Sand, leaves and algae have to stay inside a pool robot's filter while 15 m³/h of water leaves through four flat panels, 120,000 of them a year. Each panel is a rigid plastic frame 3 mm thick, with a window of 258 x 144.8 mm inside a border about 12 mm wide, crossed by straight ribs 5 mm wide; the filtering layer covers the window, lies flush with the frame's inner face and must not pull loose at up to 8 kPa. Owners hose it clean, and it lives in chlorinated water.

A thin woven polyester rinses clean under a hose, where a felt would hold the fines. At this number it is blanked from the roll on a steel-rule die, one stroke to a piece.

The sheet measures 268 x 154.8 mm, so it laps 5 mm under the border on every side. The frame's plastic is moulded onto that lap, and its ribs across the sheet, which grips the edge all round without glue. The rest of the border stays solid plastic, and no cut threads reach the outside.

At 0.5 mm thick it sits flush in the 3 mm frame. Its corners have a 3 mm radius. The piece is symmetrical and can be laid into the mould either way round.

The model, in CadQuery:

```python
"""Filter mesh."""

import cadquery as cq

INLET_TOP = 36
CART_Y = 141
CART_TOP = 208
CART_WALL = 3.2
PANEL_BORDER = 12
MESH_T = 0.5
MESH_R = 3
MESH_LAP = 5
CART_FLOOR = INLET_TOP + CART_WALL
PANEL_H = CART_TOP - CART_FLOOR
PANEL_WINDOW = (2 * CART_Y - 2 * PANEL_BORDER, PANEL_H - 2 * PANEL_BORDER)


def make_filter_mesh():
    """Polyester mesh; a panel is moulded onto it, and takes it flush into its border and ribs."""
    length, width = (side + 2 * MESH_LAP for side in PANEL_WINDOW)
    return (
        cq.Workplane("XY")
        .rect(length, width)
        .extrude(MESH_T)
        .edges("|Z")
        .fillet(MESH_R)
    )


result = make_filter_mesh()
```
